Between a rover's rolling wrist and its gripper we need a body that carries the gripper and covers the gears at its back. From the front face of the wrist's 50 mm flange (6 mm thick, four M4 threads on 38, leads coming through a 16 mm centre bore), the fixed wrist lid is 7 mm behind, the gripper's palm bolts on at 38 mm with M3 screws at (±24, -26) and (±28, 22), a gear on the axis, 40 mm across, has its hub from 21 mm and its teeth from 30 to 37 mm, and a 44 mm pinion 40 mm above it fills 29 to 37. The leads must get out at the top to a motor outside, a pried jaw may push the gear backward (gripping pulls it forward with 730 N) and must not shift it by more than 1 mm, and 5 kg hangs about 225 mm ahead of the flange; two a year, in sand.

Leads, two gears and two screw patterns share 38 mm, so the inside is the difficult part. Sintered PA12 lets me form all of it at once without supports.

The body is 84 mm across. A skirt slips over the flange and stops 1.5 mm short of the fixed lid, which leaves sand only a narrow gap. A 6 mm floor takes the four M4 screws. With 11 N m on them, each of the upper two pulls about 200 N, or 9 MPa under its head.

In front of the floor a 52 mm bore clears the gear. A 7 mm thick bridge crosses it and ends 0.5 mm behind the gear, to stop it when a jaw is pried. It is 11 mm high. If it spanned the whole 52 mm, both jaws pried as hard as they grip, with 730 N on the gear, would bend it by 1 mm at 53 MPa; sintered PA12 bears about 48, and the gear would shift 1.5 mm instead of 1. So the bridge has a foot on each side, as high as itself, that fills the space back to the floor from 9 mm off the axis out to the wall. That leaves a span of 18 mm, which bends about 0.1 mm at 18 MPa, and the gear shifts 0.6 mm. The 7.5 mm between floor and bridge lets the leads turn up to a window in the top. That window, 9 by 16 mm, would let sand fall in beside the gears if it stayed open, so a slit foam plug, cut 10 by 17 mm to hold itself, is pressed in round the leads once they are through.

Only the last 14 mm widen to house the pinion. The palm's screws go into melted-in M3 inserts, because the gripper will come off for service. Each side also has a raised pad with three 3 mm holes.

The model, in FreeCAD:

```python
"""Gripper cup. x runs forward along the roll axis and z up; the front face of the wrist's flange is at x = 100."""

import math
import FreeCAD as App
import Part
from FreeCAD import Vector

CLEAR = {2.2: 2.4, 3: 3.4, 4: 4.5, 5: 5.5, 6: 6.6}  # ISO 273 medium
BEARINGS = {"608": (8, 22, 7), "685": (5, 11, 5), "688": (8, 16, 5), "6002": (15, 32, 9), "6802": (15, 24, 5), "6805": (25, 37, 7), "6806": (30, 42, 7),
            "6812": (60, 78, 10), "6901": (12, 24, 6), "6902": (15, 28, 7)}
BEARING_GRIP = 0.01
SLIP = 0.04
SMALL_BEARING_GRIP = 0.005  # k5, on journals to 10
CENTRE = [(0, 0)]


def polar(r, angle):
    return r * math.cos(math.radians(angle)), r * math.sin(math.radians(angle))


def bolt_circle(d, count, first=0):
    return [polar(d / 2, first + 360 * k / count) for k in range(count)]


def both(value):
    return -value, value


def block(x0, x1, y0, y1, z0, z1):
    return Part.makeBox(x1 - x0, y1 - y0, z1 - z0, Vector(x0, y0, z0))


def discs(d, points, start, end, along="x"):
    """Cylinders between two places on an axis. Their centres are given in (y, z) or (x, z)."""
    low, length = min(start, end), abs(end - start)
    if along == "x":
        return [Part.makeCylinder(d / 2, length, Vector(low, y, z), Vector(1, 0, 0)) for y, z in points]
    return [Part.makeCylinder(d / 2, length, Vector(x, low, z), Vector(0, 1, 0)) for x, z in points]


def journal(size):
    inside = BEARINGS[size][0]
    return inside + (BEARING_GRIP if inside > 10 else SMALL_BEARING_GRIP)


CASE_END = 84
LID_END = 93
SMALL_PINION_TEETH = 42
ROLL_BEARINGS = (61, CASE_END)
ROLL_FLANGE, ROLL_FLANGE_SCREWS, ROLL_BORE = 100, bolt_circle(38, 4, 45), 16  # the grip motor's plug passes through the bore
ROLL_SHAFT = (ROLL_BEARINGS[0], [(journal("6805"), CASE_END + 7), (28.5, LID_END + 1), (50, ROLL_FLANGE)], [(ROLL_BORE, ROLL_FLANGE)])
CUP_R = 42
CUP_FLOOR = ROLL_FLANGE + 6
PALM_X = 138
CUP_CABLE_X = CUP_FLOOR + 9  # the leads' window; a slit foam plug closes it round them
CUP_LUG, CUP_LUG_HOLES = (111, 133, 4, 26), [(115, 8), (115, 22), (129, 8)]
GRIP_GEAR_TEETH = 38
GRIP_MOTOR = (0, (GRIP_GEAR_TEETH + SMALL_PINION_TEETH) / 2)
PALM_SCREWS = [(-24, -26), (24, -26), (-28, 22), (28, 22)]
GRIP_GEAR = (121, [(18, 130), (GRIP_GEAR_TEETH + 2, 137), (12, PALM_X)], [(8 + SLIP, PALM_X)])
BACKSTOP = (GRIP_GEAR[0] - 7.5, GRIP_GEAR[0] - 0.5)  # a bridge in the cup, 0.5 behind the gear, to stop it when a jaw is pried
BACKSTOP_FOOT_Y = ROLL_BORE / 2 + 1  # from here out to the wall, its feet reach back to the floor; the leads pass between them

lug_x0, lug_x1, lug_z0, lug_z1 = CUP_LUG
lug = block(lug_x0, lug_x1, *both(CUP_R + 2), lug_z0, lug_z1)
lug = lug.makeFillet(1, [e for e in lug.Edges if e.BoundBox.YLength > 1])

part = discs(2 * CUP_R, CENTRE, LID_END + 1.5, PALM_X)[0]
part = part.multiFuse(discs(54, [GRIP_MOTOR], PALM_X - 14, PALM_X) + [lug]).removeSplitter()

window = block(CUP_CABLE_X - 4.5, CUP_CABLE_X + 4.5, *both(ROLL_BORE / 2), 0, CUP_R)
window = window.makeFillet(2, [e for e in window.Edges if e.BoundBox.ZLength > 1])

cuts = []
for side in both(1):
    cuts += discs(3, CUP_LUG_HOLES, side * (CUP_R + 2), side * (CUP_R - 4), "y")
cuts += discs(ROLL_SHAFT[1][-1][0] + 0.2, CENTRE, LID_END, ROLL_FLANGE)
cuts += discs(52, CENTRE, CUP_FLOOR, PALM_X)
cuts += discs(SMALL_PINION_TEETH + 5, [GRIP_MOTOR], PALM_X - 11, PALM_X)
cuts += discs(ROLL_BORE, CENTRE, ROLL_FLANGE, CUP_FLOOR)
cuts.append(window)
cuts += discs(CLEAR[4], ROLL_FLANGE_SCREWS, ROLL_FLANGE, CUP_FLOOR)
cuts += discs(4, PALM_SCREWS, PALM_X - 9, PALM_X)
for tool in cuts:
    part = part.cut(tool)

backstop = [block(*BACKSTOP, *both(28), *both(5.5))]
for side in both(1):
    backstop.append(block(CUP_FLOOR, BACKSTOP[0], *sorted((side * BACKSTOP_FOOT_Y, side * 28)), *both(5.5)))
part = part.multiFuse(backstop).removeSplitter()

result = part
Part.show(result)
```
